Under the bowl of a vibratory parts feeder, this base has to swing clearly less than the 30 kg of bowl and 5 kg of parts that twist 0.2° each way against it at 120 Hz, driven by up to 330 N m. From the centre of its top face, four spring mounts stand 143 mm out, 90° apart, with gussets reaching 183.5 mm; two magnet posts, 102 x 20 mm, stand 140 mm right and 128 mm forward, and diametrically opposite; a cable box takes two M5 screws 20 mm either side of the centre, 30° clockwise from the left-right axis; below are four rubber feet, 51 mm square, each with an M6 screw 165 mm out both ways, and the screws that hold these feet to the table, 207 mm to left and right, must be reached from above. It is wiped daily with water, and 60 are built a year.

Mass is the main job here. A steel plate 381 mm square and 50 mm thick weighs 38.1 x 38.1 x 5 cm x 7.85 g/cm³ = 57 kg, against 35 kg that shakes. Against a twist it is the moment of inertia that counts: the plate has 57 kg x (0.381 m)²/6 = 1.4 kg m², and posts, spring mounts and magnets add about 0.4. Bowl and parts, at a mean radius of about 175 mm, have 35 kg x (0.175 m)² = 1.1 kg m², so the base swings 1.1/1.8 = 0.6 times as far as they do. At half the thickness it would weigh 28 kg and have 0.7 + 0.4 = 1.1 kg m², and would swing as far as the bowl.

The square ends 190.5 mm from the centre. That leaves 7 mm outside the gussets for their welds, puts the feet flush with the corners, and keeps the edge 16.5 mm short of the table screws' centres.

I use mild steel, since stainless this thick would cost more, and nickel plate it against the wiping. The plate is flame cut and welded to the spring mounts and magnet posts, then stress relieved before milling, so that it doesn't warp under the finished spring seats. Its edges are milled, with a 0.5 mm chamfer round both faces for the fitter's hands.

The four M6 and two M5 threads are blind, 15 mm deep.

The part in FreeCAD (millimetres):

```python
"""Base."""

import math
import FreeCAD as App
import Part
from FreeCAD import Vector

SIDES = (-1, 1)
EDGE_BREAK = 0.5  # the chamfer round both faces
BASE, BASE_T, BASE_R, BASE_TAP_DEPTH = 381, 50, 3, 15
PAD = 51
PAD_AT = (BASE - PAD) / 2
CONDUIT_TURN = -30
CONDUIT_FIX = 20
Z = Vector(0, 0, 1)


def polar(radius, angle):
    return radius * math.cos(math.radians(angle)), radius * math.sin(math.radians(angle))


def drill(shape, places, way, d, depth):
    return shape.cut([Part.makeCylinder(d / 2, depth, at, way) for at in places])


CAP_TAPS = [Vector(side * PAD_AT, end * PAD_AT, -BASE_T) for side in SIDES for end in SIDES]
CONDUIT_TAPS = [Vector(*polar(side * CONDUIT_FIX, CONDUIT_TURN), 0) for side in SIDES]

part = Part.makeBox(BASE, BASE, BASE_T, Vector(-BASE / 2, -BASE / 2, -BASE_T))
part = part.makeFillet(BASE_R, [e for e in part.Edges if e.BoundBox.ZLength > BASE_T / 2])
part = part.makeChamfer(EDGE_BREAK, [e for e in part.Edges if e.BoundBox.ZLength < BASE_T / 2])
part = drill(part, CAP_TAPS, Z, 6, BASE_TAP_DEPTH)
part = drill(part, CONDUIT_TAPS, -Z, 5, BASE_TAP_DEPTH)

result = part
Part.show(result)
```
